Design the left half of a survey drone's body; we need 100 a year. x runs aft from the nose tip, heights from the floor's top face, y from the centre plane, where the right half meets it.

- Floor, 3 mm thick: x 22 to 526. Frames at x 128, 420 and 585.
- Wing seat: height 100, x 410 to 595. The wing needs the top open from x 394 to 670.
- Hatch: open above height 50, back to about x 340 at its foot and x 371 at the crown.
- Motor mount: 62 mm across, at x 735, height 94.
- Battery: 93 wide, 68 high, x 143 to 237. Payload: 96 wide, to height 93.
- Belly: cooling inlet at x 130 to 230, y 32; outlet at x 688 to 720, y 11 to 27; half of a 42 mm camera port at x 475; 20 mm altimeter hole at x 205, y 62.
- Nose, on the centre plane: a 4 mm pitot at height -1 and a 5 mm steered leg pass through. The leg leaves the belly at x 72 and leans 4° forward on its way down.

The floor brings in 173 N from the payload, the motor about 50 N and 1.24 N·m. Sun and 40 °C.

A body 735 mm long with double curvature, at 100 a year, calls for a cheap tool, so I form it from ASA sheet, which stands sunlight. Sheet of 2.2 mm draws down to about 1.2 mm.

Splitting the body on its centre plane lets each half leave its tool sideways. The belly also rises a little from the seam, which gives draft where the wall would otherwise lie along the pull. The edge stops 0.09 mm short of the centre plane, half an epoxy line.

The body is 200 mm across at its widest, which leaves room for leads beside battery and payload, and narrows to the 62 mm motor mount. Thin ASA would not hold the loads alone; bonding it to the floor and frames along their whole edges spreads them as shear.

Hatch, wing and belly openings are routed after forming, and the smaller round holes drilled. The belly openings' inside edges are eased by 0.25 mm over 1 mm. The leg's hole is 8 mm, which leaves 1.5 mm round the wire.

CAD program (CadQuery, mm):

```python
"""Left pod shell.

x = 0 lies 380 mm aft of the nose tip and z = 0 lies 151 mm below the floor's top face; the left half is on negative y.
"""

import math
import cadquery as cq

LEFT, RIGHT = -1, 1
SIDES = (LEFT, RIGHT)
RIM = 0.09  # half the epoxy line between two skins
EASED, EASED_WIDTH = 0.25, 1  # the inside of a trimmed edge
POD_ROWS = [(-380, 0, 150, 150), (-350, 28, 135, 186), (-290, 60, 126, 224), (-180, 91, 121, 261), (-50, 100, 122, 277),
            (90, 89, 133, 280), (220, 65, 161, 279), (300, 46, 190, 277), (355, 31, 214, 276)]  # x, half width, keel, crown
NOSE_X = POD_ROWS[0][0]
POD_END = POD_ROWS[-1][0]
POD_WALL = 1.2
NOSE_FLAT = 0.4
KEEL_DRAFT = 0.05  # the belly rises a little from the seam
HATCH_Z = 201
HATCH_GAP = 0.4
HATCH_LINE = [(-40, HATCH_Z, 35), (-15, 242, 60), (-6, 295, 0)]  # rear edge: x, z, radius
WING_WINDOW = [(14.2, 295, 0), (14.2, 260.5, 5), (32, 255.6, 50), (56, 252.5, 200), (95, 250.6, 200), (290, 250.6, 5), (290, 295, 0)]  # x, z, radius
PITOT_D = 4
PITOT_Z = 150
INLET_Y = 32
INLET_ROWS = [(-250, 5.5, 5), (-195, 8.5, 80), (-168, 16, 30), (-150, 16, 5)]
OUTLET = (308, 340, 11, 27, 5)  # x, y, radius
BALANCE_X = 95  # x of the camera port, at the drone's centre of gravity
PORT_D = 42
ALTIMETER = (-175, -62, 30, 16, 16)
AXLE_X, NOSE_AXLE_X, GROUND_PITCH, RAKE = 150, -315, 2, 4
TYRE_D = 76
AXLE_D = 5
NOSE = cq.Location(
    cq.Vector(NOSE_AXLE_X, 0, TYRE_D / 2 - (AXLE_X - NOSE_AXLE_X) * math.tan(math.radians(GROUND_PITCH))),
    cq.Vector(0, 1, 0),
    RAKE,
)

# Half width, keel and crown as one fair curve over the root of the distance from the nose.
POD_GUIDE = cq.Edge.makeSpline(
    [cq.Vector(*row[1:]) for row in POD_ROWS],
    parameters=[math.sqrt(row[0] - NOSE_X) for row in POD_ROWS],
)


def between(y, y0, y1, values):
    return values[0] + (values[1] - values[0]) * (y - y0) / (y1 - y0)


def curve(points):
    return cq.Edge.makeSpline(points, parameters=list(range(len(points))))


def lines(*points):
    return [cq.Edge.makeLine(a, b) for a, b in zip(points, points[1:])]


def rounded_outline(corners):
    """A closed outline through (x, y, radius)."""
    points = [cq.Vector(x, y, 0) for x, y, _ in corners]
    face = cq.Face.makeFromWires(cq.Wire.makePolygon(points, close=True))
    for at, (_, _, radius) in zip(points, corners):
        if radius:
            corner = min(face.Vertices(), key=lambda v: (v.Center() - at).Length)
            face = face.fillet2D(radius, [corner])
    return face.outerWire()


def window(x0, x1, y0, y1, radius=0):
    return rounded_outline([(x0, y0, radius), (x1, y0, radius), (x1, y1, radius), (x0, y1, radius)])


def prism(height, outlines):
    return cq.Workplane("XY").newObject(outlines).toPending().extrude(height)


def pod_section(x):
    """Half width, keel, widest line, crown, and the fullness above and below: widest low down, and round at the tail."""
    half, keel, crown = POD_GUIDE.positionAt(math.sqrt(x - NOSE_X), mode="parameter").toTuple()
    full = math.tanh((POD_END - x) / 150)
    return half, keel, keel + (crown - keel) * (0.5 - 0.1 * full), crown, 2 + 0.2 * full, 2 + 0.6 * full


def pod_point(x, angle):
    half, keel, widest, crown, above, below = pod_section(x)
    c, s = math.cos(math.radians(angle)), math.sin(math.radians(angle))
    power, height = (above, crown - widest) if s > 0 else (below, widest - keel)
    reach = (abs(c) ** power + abs(s) ** power) ** (-1 / power)
    return cq.Vector(x, half * reach * c, widest + height * reach * s * (1 - KEEL_DRAFT * reach * abs(c) * (s < 0)))


def pod_ring(x, inset, angles):
    points = []
    for angle in angles:
        at = pod_point(x, angle)
        around = (pod_point(x, angle + 0.1) - pod_point(x, angle - 0.1)).normalized()
        outward = cq.Vector(0, around.z, -around.y)
        flare = (pod_point(x + 0.05, angle) - pod_point(x - 0.05, angle)).dot(outward) / 0.1
        points.append(at - outward * (inset * math.hypot(1, flare)))
    return points


def pod_stations(inset, end):
    first, last = math.sqrt(NOSE_FLAT + 1.5 * inset), math.sqrt(end - NOSE_X)
    return [NOSE_X + between(k, 0, 35, (first, last)) ** 2 for k in range(36)]


def pod_half(inset=0.0):
    """The right half of the pod, running on past the seam and past the tail."""
    sections = []
    for x in pod_stations(inset, POD_END + 6 + inset):
        ring = pod_ring(x, inset, range(-90, 91, 9))
        keel, crown = cq.Vector(x, -3 - inset, ring[0].z - 0.1), cq.Vector(x, -3 - inset, ring[-1].z + 0.1)
        sections.append(cq.Wire.assembleEdges([curve(ring), *lines(ring[-1], crown, keel, ring[0])]))
    return cq.Workplane(obj=cq.Solid.makeLoft(sections))


def hatch_outline(play):
    """The hatch in x and z; with play it is the opening."""
    (x0, z0, r0), (x1, z1, r1), (x2, z2, _) = HATCH_LINE
    return rounded_outline([(NOSE_X - 10, z0 - play, 5), (x0 + play / 2, z0 - play, r0 + play), (x1 + play, z1, r1 + play), (x2 + play, z2, 5), (NOSE_X - 10, z2, 5)])


def inlet_outline():
    """A flush inlet seen from below: narrow in front, and widest at its throat."""
    return rounded_outline([(x, INLET_Y + s * half, radius) for s in SIDES for x, half, radius in INLET_ROWS[::-s]])


def belly_openings():
    """Cooling air in and out, and the camera's window."""
    camera_window = cq.Wire.makeCircle(PORT_D / 2, cq.Vector(BALANCE_X, 0, 0), cq.Vector(0, 0, 1))
    return [inlet_outline(), window(*OUTLET), camera_window]


def belly_top(opening):
    """A height over the belly and under the widest line, all along an opening."""
    return round(pod_section(opening.BoundingBox().xmax)[1] + 24)


def pod_shell():
    bounds = cq.Workplane("XY", origin=(NOSE_X - 5, RIM, 100)).box(POD_END - NOSE_X + 5, 120 - RIM, 200, centered=False)
    side_openings = prism(-120, [hatch_outline(HATCH_GAP), rounded_outline(WING_WINDOW)]).rotate((0, 0, 0), (1, 0, 0), 90)
    shell = pod_half().intersect(bounds).cut(pod_half(POD_WALL)).cut(side_openings)

    eased = pod_half(POD_WALL - EASED)
    for opening in belly_openings():
        top = belly_top(opening)
        margin = prism(top, opening.offset2D(EASED_WIDTH))
        shell = shell.cut(prism(top, [opening])).cut(eased.intersect(margin))
    return shell


# Holes drilled in the shell
axle_hole = cq.Workplane(cq.Plane(NOSE)).workplane(offset=100).circle((AXLE_D + 3) / 2).extrude(16)
pitot_hole = cq.Workplane("YZ", origin=(NOSE_X - 2, 0, PITOT_Z)).circle((PITOT_D + 0.2) / 2).extrude(7)
altimeter_hole = cq.Workplane("XY", origin=(*ALTIMETER[:2], 122)).circle(20 / 2).extrude(24)

result = pod_shell().mirror("XZ").cut(axle_hole).cut(pitot_hole).cut(altimeter_hole)
```
